A hub motor's lead leaves its axle inside a milled cover and runs up a channel to the open air. Something must hold the lead there, so that steering through ±95° doesn't tug at the motor, and must keep mud out of the cover.

The channel is 14 mm wide. It is 29 mm deep, from the leg's flat face to the cover's floor. In each side wall a round groove, 6 mm in diameter and centred on the wall's surface, runs the full depth. The lead is 4.5 mm thick and its centre lies 25 mm from the leg's face. The piece goes into the cover first, with the lead laid in; the cover is then screwed to the leg. Expect water, grit and temperatures of 5 to 40 °C. 80 a year.

Gripping a round lead and closing a channel are both jobs for something soft. I use silicone, which stays elastic in the wet, cut by laser from 5 mm sheet; a mould wouldn't pay at 80 a year.

The block is 18 mm wide, so it enters each groove by 2 mm. There its square corners stand 3.2 mm from the groove's centre, against a radius of 3, and that slight squeeze holds it while the cover is fitted. Its height is the channel's 29 mm, so leg and cover close both ends.

A notch 4 mm wide, open toward the cover's floor, takes the lead from the side, with no plug to thread through. It is 0.5 mm narrower than the lead and grips it. Its round bottom is centred at 24.75 mm, so the lead lies where it wants to run and isn't bent. Between lead and cover floor the notch alone would stay open by some 2 mm, over its whole width of 4 mm, and wet mud and grit would pass there. So once the lead is laid in, the rest of the notch is filled with silicone sealant, until it stands just proud. The block goes into the cover while the sealant is wet, and the cover's floor presses it flat and leaves no gap. I ask for a neutral-cure sealant: it bonds to the block, and gives off no acid that would attack copper or aluminium. A new lead then takes a new block.

CAD program (FreeCAD, mm):

```python
"""Lead relief."""

import FreeCAD as App
import Part
from FreeCAD import Vector

LEAD_WAY = 14
WHEEL_LEAD = 4.5
RELIEF_T = 5
AXLE_COVER_ROOM = 29


def make_lead_relief():
    """Seated across the axle cover's channel, it closes the channel and grips the wheel's lead"""
    x = (LEAD_WAY + 4) / 2
    z = -RELIEF_T / 2
    r = (WHEEL_LEAD - 0.5) / 2
    slot_y = AXLE_COVER_ROOM - 12.5 / 2 + r
    outline = Part.makePolygon([
        Vector(-r, slot_y, z),
        Vector(-r, AXLE_COVER_ROOM, z),
        Vector(-x, AXLE_COVER_ROOM, z),
        Vector(-x, 0, z),
        Vector(x, 0, z),
        Vector(x, AXLE_COVER_ROOM, z),
        Vector(r, AXLE_COVER_ROOM, z),
        Vector(r, slot_y, z),
    ])
    # silicone sealant fills it above the lead
    slot_end = Part.Arc(Vector(r, slot_y, z), Vector(0, slot_y - r, z), Vector(-r, slot_y, z))
    profile = Part.Face(Part.Wire(outline.Edges + [slot_end.toShape()]))
    return profile.extrude(Vector(0, 0, RELIEF_T))


result = make_lead_relief()
Part.show(result)
```
